A drone's hub is two flat plates, each 2 mm thick, held parallel. Four of these pieces keep them apart near the corners of the electronics bay.

- Distance between the plates' inner faces: 34 mm.
- From below, an M3 × 8 screw comes through the lower plate.
- From above, an M3 × 12 screw comes through a 3 mm foot and the upper plate.
- Both screws are on one axis, and each clamps with about 1 kN.
- The screws are undone for service, so the threads must last.
- 120 a year, used outdoors in dry weather.

The screws reach 6 mm in from below and 7 mm from above. I tap both ends M3 for 9 mm, so the piece has no wrong way up. The core holes run 2 mm further for the tap, which still leaves 12 mm solid in the middle.

Round 6 mm bar in 6061-T6 is enough. Around the thread it has 21 mm² of metal, so 1 kN gives 47 MPa. Metal threads also stand repeated service.

The bar is sawn, then faced to 34 mm, because that length sets the gap between the plates. A 0.3 mm chamfer takes the burr off each end so that it sits flat, and anodising protects it outdoors.

The model, in FreeCAD:

```python
"""Hub spacer."""

import FreeCAD as App
import Part
from FreeCAD import Vector

PITCH = {2: 0.4, 2.5: 0.45, 3: 0.5, 4: 0.7, 5: 0.8}
RUN_OUT = 2  # core hole past a blind thread
HUB_GAP = 34
SPACER_D, SPACER_THREAD = 6, 9


def drilled(shape, places, d, depth):
    for point, direction in places:
        shape = shape.cut(Part.makeCylinder(d / 2, depth, point, direction))
    return shape


def tapped(shape, places, d, depth):
    """Blind thread, with its core hole running on."""
    shape = drilled(shape, places, d, depth)
    return drilled(shape, places, d - PITCH[d], depth + RUN_OUT)


spacer = Part.makeCylinder(SPACER_D / 2, HUB_GAP)
spacer = spacer.makeChamfer(0.3, [e for e in spacer.Edges if isinstance(e.Curve, Part.Circle)])
ends = [(Vector(0, 0, HUB_GAP), Vector(0, 0, -1)), (Vector(0, 0, 0), Vector(0, 0, 1))]
spacer = tapped(spacer, ends, 3, SPACER_THREAD)

result = spacer.removeSplitter()
Part.show(result)
```
